In this servo motor two coils of different phases share every slot, with up to about 570 V between them. After winding, a free lane 2.2 mm wide remains between the two, and this part goes into it as a barrier. The core is 45 mm long. Along the lane's side, measured from the motor's axis, the slot's closing strip ends at 28.7 mm and the floor lining begins at 40.9 mm.

Beyond the core the coils run straight for 2.5 mm and then curve apart; their heads slope, and end 9.3 mm from the core at the slot's floor but only 6.1 mm from it toward the bore. The insulators' outer cheeks stand 10 mm out of the core, and the front bearing's boss begins at that distance too. The part is pushed in endways and then set in varnish, near coil heads at 120 °C. Twelve a motor, 36,000 a year.

A flat strip is enough, because the lane is straight and varnish will hold whatever lies in it. It is cut on a steel-rule die from the same kind of paper that suits slot insulation at 120 °C: 0.25 mm calendered aramid, a thin card stiff enough to push in endways.

The strip is 11.8 mm wide. That fills the lane from closing strip to floor with about 0.15 mm to spare at each edge, so no wire can cross round it. It is 61 mm long and stands 8 mm out at each end of the core. There the coils have already curved well apart. At the slot's floor the strip ends about 1 mm below their heads; toward the bore it stands almost 2 mm past them. That leaves 2 mm to the front bearing's boss, and at the rear the wires that join the coils must pass over the strip's edge. R1.5 corners keep it from catching on the way in.

The model, in FreeCAD:

```python
"""Phase separator. A paper strip that is pushed into the free lane between two coils and lies against one of them."""

import FreeCAD as App
import Part
from FreeCAD import Vector

SHEET_T, SHEETS = 0.5, 90
STACK_L = SHEET_T * SHEETS
PAPER_T = 0.25
SEPARATOR_W = 11.8
OUTER_CHEEK = (19, 10)

length = STACK_L + 2 * OUTER_CHEEK[1] - 4
strip = Part.makeBox(SEPARATOR_W, length, PAPER_T, Vector(-SEPARATOR_W / 2, -length / 2, 0))
corners = [e for e in strip.Edges if abs(e.CenterOfMass.z - PAPER_T / 2) < 1e-6]
separator = strip.makeFillet(1.5, corners)

result = separator
Part.show(result)
```
